The rod links a syringe's seal to the arm that drives it. Heights are from the axis of the cross screw that ties it to the arm.

- Arm: a half-round cradle, 7 mm across, behind the rod. The screw comes from the front: fitted shank 4.48 mm, with a 90° cone under its head that must centre the rod.
- Barrel: 7.28 mm bore. At the top of the stroke a ring with a 7.5 mm bore has its lower face at 4.5.
- PTFE seal: lower end at 74.5, bore 4.8 mm, closed at 84.7. Its lowest 3.5 mm can be rolled inward, hot, to 3.76 mm. A 3 x 1 mm O-ring inside, at 82.5, must press the lips outward.
- Loads: 97 N pushing, 40 N pulling.
- Reagent may seep past the seal.
- 800 a year.

Pushing is easy and pulling is not, because PTFE must be gripped. The rod's tip bottoms in the seal's bore and pushes there. For pulling, a 4.7 mm head stands above a 3.8 mm neck with a square shoulder, and the rolled collar lies in that neck. The catch is 0.45 mm a side, or 6 mm², so 40 N presses on the PTFE with about 7 MPa.

The shaft ends 0.2 mm below the seal, so the tip always seats first. A groove 3.1 mm across leaves the O-ring 0.85 mm for its 1 mm cord, and the squeeze backs the lips.

The rod is 6 mm, which leaves 0.64 mm a side in the glass. Its eye is 7 mm to fill the cradle and ends at 3.5, 1 mm short of the ring. A flat 0.4 mm deep, a 4.5 mm reamed hole and a countersink receive the screw.

Stainless 316 resists the seepage. The slim rod is turned in stages as it leaves the collet.

CAD program (build123d, mm):

```python
"""Plunger rod. Its head is the barb: the seal's collar lies in the neck, behind a square shoulder. The upper groove takes the O-ring.
z = 0 is the rod's lower end, 4 mm below the cross screw's axis; the screw comes from -y. ARM_Z (that axis), ROD_LOW and SEAL_Z are heights in the whole pump."""

from build123d import *

LEAD = 0.3  # lead-in chamfer of bores and spigots
ARM_Z = 87.5
ROD_D, ROD_EYE_D, ROD_LOW, ROD_EYE_L, ROD_EYE_FLAT = 6, 7, 83.5, 7.5, 0.4
ROD_CROSS_D, ROD_COUNTERSINK = 4.5, 0.6  # reamed
SEAL_Z = 162
NECK_D, BARB_D, SKIRT_GAP = 3.8, 4.7, 0.2  # the gap lets the barb go fully home
SEAL_COLLAR_L = 3.5
SEAL_DEPTH = 10.2
ORING_AT = 8
ORING_GROOVE_D = 3.1
ORING_GROOVE_W = 1.3
DOWN = (Align.CENTER, Align.CENTER, Align.MAX)


def span(x0, x1, y0, y1):
    """Corners of a rectangle."""
    return [(x0, y0), (x1, y0), (x1, y1), (x0, y1)]


def block(x0, x1, y0, y1, z0, z1, mode=Mode.ADD):
    with Locations((x0, y0, z0)):
        Box(x1 - x0, y1 - y0, z1 - z0, align=Align.MIN, mode=mode)


def drill(points, out, d, depth, lead=0.0, point=False):
    """Holes from points on a face whose normal is out; flat bottomed unless they end in the drill's point."""
    with Locations(*[Plane(p, z_dir=out) for p in points]):
        Cylinder(d / 2, depth, align=DOWN, mode=Mode.SUBTRACT)
        if lead:
            Cone(d / 2, d / 2 + lead, lead, align=DOWN, mode=Mode.SUBTRACT)
        if point:
            with Locations((0, 0, -depth)):
                Cone(0, d / 2, 0.3 * d, align=DOWN, mode=Mode.SUBTRACT)


def turned(profile, mode=Mode.ADD):
    """Revolves (diameter, z) points about Z."""
    with BuildSketch(Plane.XZ, mode=Mode.PRIVATE) as section:
        Polygon(*[(d / 2, z) for d, z in profile], align=None)
    revolve(section.sketch, Axis.Z, mode=mode)


ROD_L, BARB_AT, ROD_ORING_AT, ROD_TIP = (SEAL_Z - ROD_LOW + z for z in (-SKIRT_GAP, SEAL_COLLAR_L, ORING_AT, SEAL_DEPTH))
ROD_PROFILE = [(0, 0), (ROD_EYE_D - 2 * LEAD, 0), (ROD_EYE_D, LEAD), (ROD_EYE_D, ROD_EYE_L - 0.5), (ROD_D, ROD_EYE_L), (ROD_D, ROD_L), (BARB_D, ROD_L),
               (BARB_D, ROD_TIP - LEAD), (BARB_D - 2 * LEAD, ROD_TIP), (0, ROD_TIP)]
ROD_GROOVES = [(NECK_D, ROD_L, BARB_AT), (ORING_GROOVE_D, ROD_ORING_AT - ORING_GROOVE_W / 2, ROD_ORING_AT + ORING_GROOVE_W / 2)]

with BuildPart() as part:
    turned(ROD_PROFILE)
    for d, low, high in ROD_GROOVES:
        turned(span(d, ROD_D, low, high), Mode.SUBTRACT)
    block(-ROD_EYE_D, ROD_EYE_D, -ROD_EYE_D, ROD_EYE_FLAT - ROD_EYE_D / 2, 0, ROD_EYE_L, Mode.SUBTRACT)
    drill([(0, ROD_EYE_FLAT - ROD_EYE_D / 2, ARM_Z - ROD_LOW)], (0, -1, 0), ROD_CROSS_D, ROD_EYE_D, ROD_COUNTERSINK)

result = part.part
```
